Three of these hold a gearbox plate at a fixed distance from the side plate of a welding positioner, with a pinion running between the two plates.

- Distance between the plates: 62 mm.
- Each plate has a seat for it, 20 mm across and 4 mm deep. The part must locate the plates sideways as well as hold them apart.
- An M12 bolt of grade 8.8 runs through it and clamps the set with about 35 kN.
- The pinion's teeth come within 32 mm of the bolt's centre.
- Sideways load on the set of three: 6.2 kN in work, and up to 20 kN if the cradle runs on to its hard stop.
- Open gear grease and grinding dust all round.
- Yearly need: 180.

A drilled length of round bar does this, so I turn it from 30 mm S235. The pinion passes 17 mm away from it.

The distance is set by two shoulders, 62 mm apart. Beyond them a pilot of 19.8 mm stands out 3 mm at each end. It enters the 20 mm seat with 0.2 mm of play and stays 1 mm short of the bottom, so the shoulders always seat first. Clamping friction carries the sideways load in work. On the hard stop the joint may slip, until the pilots take over.

The shoulders bear on a ring from 20 to 30 mm, which is 393 mm². Under 35 kN that gives 89 MPa, well below the yield of S235, so the bolts keep their preload. The bore is 13.5 mm, clear of the M12 bolt, and still leaves about 3 mm of wall in the pilots. Small chamfers lead these into their seats.

The part in CadQuery (millimetres):

```python
"""Drive spacer."""

import cadquery as cq

LEAD_IN = 0.5
SPACER_D = 30
SPACER_L = 62
PILOT_D, PILOT_DEPTH, PILOT_PLAY = 20, 4, 0.2  # the spacers' ends stand in both plates
CLEAR = {4: 4.5, 5: 5.5, 6: 6.6, 8: 9, 10: 11, 12: 13.5}

pilot = (
    cq.Workplane("XY", origin=(0, 0, -(PILOT_DEPTH - 1)))
    .circle((PILOT_D - PILOT_PLAY) / 2)
    .extrude(SPACER_L + 2 * (PILOT_DEPTH - 1))
)

spacer = (
    cq.Workplane("XY")
    .circle(SPACER_D / 2)
    .extrude(SPACER_L)
    .union(pilot)
    .faces("<Z or >Z")
    .edges()
    .chamfer(LEAD_IN)
    .faces(">Z")
    .workplane()
    .hole(CLEAR[12])
)

result = spacer
```
